Please design the side plate of a finger lever in a child's mechanical hand. Two of them straddle a 2 mm rib and turn on a 5 mm rivet.

Datum: that pivot, with a toward the fingertips and b toward the palm side.

- A 3 mm core lies between the plates, on 5 mm rivets at 0, 13 and 42 mm along a line from (45, 31.5), at 130° to a.
- The palm plate's palm face is at b 7. The lever passes through its opening, a notch from the plate's rear edge at a 47.5 to a 60, and rests on the plate when let go.
- After 30° of pull it must stop on the deck. The deck's palm-side face starts at (-7.8, 17.2) and runs rearward, climbing 18°.
- The user pulls with 30 N at 58 mm on the rivet line.
- A tendon strap with a slot 7 mm long and 6.3 mm wide pulls back with 37 N at (45.3, 46.7), 24° off a, away from the palm side.

160,000 a year, used indoors.

The plate has to start behind the palm plate, pass through its opening and turn back toward the user, so it is a hook. A laser cuts that shape from 1.5 mm plywood without a tool. Two plates and the core make 6 mm, which fits the strap's slot.

The neck in the opening is about 9 mm wide. It is worst off with the lever stopped on the deck and the tendon slack: both plates together then see 30 × 64 / 42 = 46 MPa, which has to be tested.

A step on the nose laps 2.5 mm onto the palm plate and sets the rest position. A heel lands on the last 8 mm of the deck at 30°, so a harder squeeze goes into the frame. Its tip touches first, with 30 × 76.3 / 20.8 = 110 N. The heel's root, 8.6 mm from there and 6 mm deep, is the weakest section: both plates together see 110 × 8.6 / 18 = 53 MPa, which has to be tested too. A heel 2 mm deeper would bring that down to 30 MPa.

The strap pulls partly toward the lug's free end. The lug therefore has a nose that the strap can't slide over, with a groove for a keeper ring. Rivet holes are 5.2 mm, so a child can push the barrels in.

The part in FreeCAD (millimetres):

```python
"""Lever hook. Two of them straddle a rib. Let go, the step on the nose rests on the palm plate; pulled, the heel lands under the deck."""

from math import cos, radians, sin, tan

import FreeCAD as App
import Part
from FreeCAD import Vector

THIN = 1.5
THICK = 3
GROOVE, STUD_HEAD = 0.6, 1.6
RING = 1.2  # section of a ring
RIVET_HOLE = 5.2  # a child pushes the barrel through by hand
LEVER_PIVOT, LEVER_SWING = (140, -5), 30
FIRST_RIVET, ARM_ANGLE, RIVET_AT = (45, 31.5), 130, (0, 13, 42, 58)
ARM_W, LUG, LUG_NECK, LUG_NOSE = 11, (11.5, -10), 5.5, (3.3, 3.4)  # lug
LEVER_HEEL = 8
DECK_Y = 52
DECK_TILT = 18
DECK_END = 138
PALM_FACE = 2


def turned(point, angle, origin=(0, 0)):
    """A corner turned by angle and moved to origin; its radius, if it has one, is kept."""
    c, s = cos(radians(angle)), sin(radians(angle))
    return (origin[0] + point[0] * c - point[1] * s, origin[1] + point[0] * s + point[1] * c, *point[2:])


def on_deck(*point):
    """A point of the deck as (z, y), which run like a and b but from the hand's origin. s runs along the deck toward the fingertips, n through it toward the palm side."""
    return turned(point, -DECK_TILT, (0, DECK_Y))


def on_arm(*point):
    """A point along the lever's line of rivets."""
    return turned(point, ARM_ANGLE, FIRST_RIVET)


def mirrored(half):
    """The whole outline from the half on one side of the y axis."""
    return [*half, *((-p[0], p[1], *p[2:]) for p in reversed(half))]


def outline(corners):
    """The face within corners; a corner (x, y, r) is rounded."""
    points = [Vector(c[0], c[1], -THIN / 2) for c in corners]
    rounds = []
    for i, (corner, here) in enumerate(zip(corners, points)):
        if len(corner) == 2:
            rounds.append([here])
            continue
        back, ahead = (points[i - 1] - here).normalize(), (points[(i + 1) % len(points)] - here).normalize()
        half = back.getAngle(ahead) / 2
        leg, rise = corner[2] / tan(half), corner[2] / sin(half) - corner[2]
        rounds.append([here + back * leg, here + (back + ahead).normalize() * rise, here + ahead * leg])
    edges = []
    for this, following in zip(rounds, rounds[1:] + rounds[:1]):
        if len(this) == 3:
            edges.append(Part.Arc(*this).toShape())
        if (following[0] - this[-1]).Length > 1e-6:
            edges.append(Part.LineSegment(this[-1], following[0]).toShape())
    return Part.Face(Part.Wire(edges))


def stud(at, heading, base, width, head=STUD_HEAD):
    """The corners of a stud on an edge that runs along heading. It passes through base."""
    top, side = base + RING, width / 2
    half = [(-side, 0), (-side, -base), (GROOVE - side, -base), (GROOVE - side, -top), (-side, -top), (-side, -top - head, 1)]
    return [turned(p, heading, at) for p in mirrored(half)]


def holes(diameter, *places):
    return [Part.makeCylinder(diameter / 2, THIN, Vector(x, y, -THIN / 2)) for x, y in places]


def slot(middle, length, width):
    """A slot along the lever's line of rivets."""
    r = width / 2
    start, end = middle - length / 2 + r, middle + length / 2 - r
    a, b, c, d, e, f = (Vector(*on_arm(*p), -THIN / 2) for p in
                        [(start, -r), (end, -r), (end + r, 0), (end, r), (start, r), (start - r, 0)])
    wire = Part.Wire([Part.LineSegment(a, b).toShape(), Part.Arc(b, c, d).toShape(),
                      Part.LineSegment(d, e).toShape(), Part.Arc(e, f, a).toShape()])
    return Part.Face(wire).extrude(Vector(0, 0, THIN))


def lug():
    """The tendon's lug, on the core and on both hooks. A ring on its nose keeps the slack strap on."""
    (d, e), (out, width) = LUG, LUG_NOSE
    return [(d - LUG_NECK, e - out - width / 2, 1), *stud((d, e - out), 90, 1, width), (d, -ARM_W / 2)]


def when_pulled(*point):
    """The point of a lever that is at (s, n) on the deck when the lever is pulled home."""
    z, y, *radius = on_deck(*point)
    return turned((z - LEVER_PIVOT[0], y - LEVER_PIVOT[1], *radius), -LEVER_SWING)


rest, side, land = PALM_FACE - LEVER_PIVOT[1], ARM_W / 2, THICK + 0.1
heel = [(DECK_END + 9, land + 7, 8), (DECK_END - LEVER_HEEL, land + 5, 3), (DECK_END - LEVER_HEEL, land), (DECK_END + 0.6, land), (DECK_END + 0.6, -4, 3)]
profile = outline([(-6.5, -5.5, 6), (24, -11, 20), (47, -14, 15), (58.5, -1, 10), (58.5, rest), (62.5, rest), (57, 23, 10), on_arm(LUG[0] - LUG_NECK, -side - 1),
                   *(on_arm(*p) for p in lug()), on_arm(RIVET_AT[2] + side, -side, 5), on_arm(RIVET_AT[2] + side, side, 5), on_arm(-6, side, 8), (50, 7, 8), (45, -2.5, 7),
                   (24, 1), (11, 4, 4), *(when_pulled(*p) for p in heel), (-6.5, 6, 4)])
part = profile.extrude(Vector(0, 0, THIN))
for hole in holes(RIVET_HOLE, (0, 0), *(on_arm(d, 0) for d in RIVET_AT[:3])):
    part = part.cut(hole)
part = part.cut(slot(sum(RIVET_AT[1:3]) / 2, 9, 2.5))

result = part.removeSplitter()
Part.show(result)
```
